A battery lid overhangs its case at one side to carry a connector. This part closes that overhang from below and gives a foam gasket one flat face. Datum: middle of the lid, in mm.

- Lid (PC-ABS), underside outline: 255 × 119, corners R6.5. The overhang is 124 wide at the lid's edge and from y = 69.5 narrows to 98 at y = 105. The lid's hollow runs on into it: between x = ±59.5 no wall stands over the case's rim.
- Connector body passing through: 84 × 18, centred on y = 89.
- Screws with 5 mm shoulders at (±119, ±51).
- The management board, 150 × 80, lies 10.5 below the plate; its tallest parts and its leads rise through the middle.
- A stick-on vent, 10 across, sits inside the overhang, on the plate's upper face, at (50, 66) and needs an air hole.
- The gasket is squeezed from 3 to 2 mm against the case's end, a rim 3 mm thick.
- Rain, washing down.
- 400 a year.

The gasket needs an unbroken flat face, but a hollow moulded lid offers only thin edges. A sheet bonded under the lid supplies it. I take 2 mm polycarbonate: it bonds well to PC-ABS, insulates, and survives a dropped pack. It is flat, so a router cuts it and no mould or die is needed; a laser would char it. A 2 mm cutter leaves R1 in the corners of the connector's window, which still clears the plug.

The outline follows the lid. A window of 226 × 100 mm lets the board's tallest parts and the leads through and leaves a frame 14.5 mm wide at the ends and 9.5 mm along the sides, enough for the case's rim to press the gasket against wherever the lid's wall backs it.

Where the overhang opens into the lid, no wall backs the plate for 119 mm, and as the lid is drawn it doesn't seal there. Foam squeezed by a third pushes with about 0.05 N/mm², so 0.15 N/mm along the rim; that would bend the 29.6 mm strip between the two windows by 1.7 mm even with its ends held fast. The push fades as the strip yields, so held like that it would settle at 0.7 mm; but its ends are only glued to walls 2.5 mm thick, hardly better than hinges, and on hinges the whole 1 mm of squeeze is lost in the middle. Before this plate is made, the lid must get four ribs, 1.5 mm thick, at x = ±9 and ±35 and from y = 54 to 62, that reach down between the leads and end level with the lid's lower edge; the seal depends on them. The plate is flat and has no hole under them, and is glued to them as to the walls. The longest span is then 26 mm and bends by 0.02 mm between its ribs. The ribs hang from the lid's top, 2.5 mm thick, which gives about 0.3 mm under their 14 N; so some 0.7 mm of squeeze remains, nearly a quarter of the foam.

The connector's window has 0.4 mm of play all round, so the plate never pushes the plug out of line; the gasket does the sealing there. Between this window and the overhang's tip, 6.6 mm of land remains.

Screw holes are 5.8 mm, clear of the shoulders. A 3 mm hole under the vent lets the pack breathe.

The model, in CadQuery:

```python
"""Plug plate. Closes the lid's overhang from below, and gives the gasket one flat face all round."""

import cadquery as cq

SHOULDER_D = 5
CROSS_Y = 260
PACK_Y = 170
PACK_L = 254
PACK_W = 118
PACK_R = 6
PLATE_T = 2
LID_WINDOW = (226, 100)
BREATHER = (50, 66)
BREATHER_HOLE = 3
PACK_SCREWS = [(x, y) for x in (-119, 119) for y in (-51, 51)]
TAB_ROOT, TAB_TIP, TAB_KNEE, TAB_END = 124, 98, 69.5, 105
PLUG_Y = CROSS_Y - PACK_Y
PLUG = (84, 20, 24)


def both_sides(half):
    """The whole of an outline that is symmetric about x = 0."""
    return [*half, *((-x, y) for x, y in reversed(half))]


LID_EDGE, LID_SCREW_HOLE = (PACK_L / 2 + 0.5, PACK_W / 2 + 0.5), SHOULDER_D + 0.8


def rounded_plate(length, width, radius):
    return cq.Workplane("XY").rect(length, width).extrude(PLATE_T).edges("|Z").fillet(radius)


def tab():
    points = both_sides([(TAB_ROOT / 2, LID_EDGE[1] - 12), (TAB_ROOT / 2, TAB_KNEE), (TAB_TIP / 2, TAB_END)])
    return cq.Workplane("XY").polyline(points).close().extrude(PLATE_T).edges("|Z").fillet(4)


def under_lid(plug_play, screw_hole, breather_hole):
    """The lid's outline, with a window for the leads and one round the plug."""
    return (
        rounded_plate(2 * LID_EDGE[0], 2 * LID_EDGE[1], PACK_R + 0.5)
        .union(tab())
        .cut(rounded_plate(*LID_WINDOW, 5))
        .faces(">Z")
        .workplane(origin=(0, 0, PLATE_T))
        .pushPoints([(0, PLUG_Y - 1)])
        .rect(PLUG[0] + 2 * plug_play, PLUG[1] - 2 + 2 * plug_play)
        .cutThruAll()
        .pushPoints(PACK_SCREWS)
        .circle(screw_hole / 2)
        .cutThruAll()
        .pushPoints([BREATHER])
        .circle(breather_hole / 2)
        .cutThruAll()
    )


result = under_lid(0.4, LID_SCREW_HOLE, BREATHER_HOLE)
```
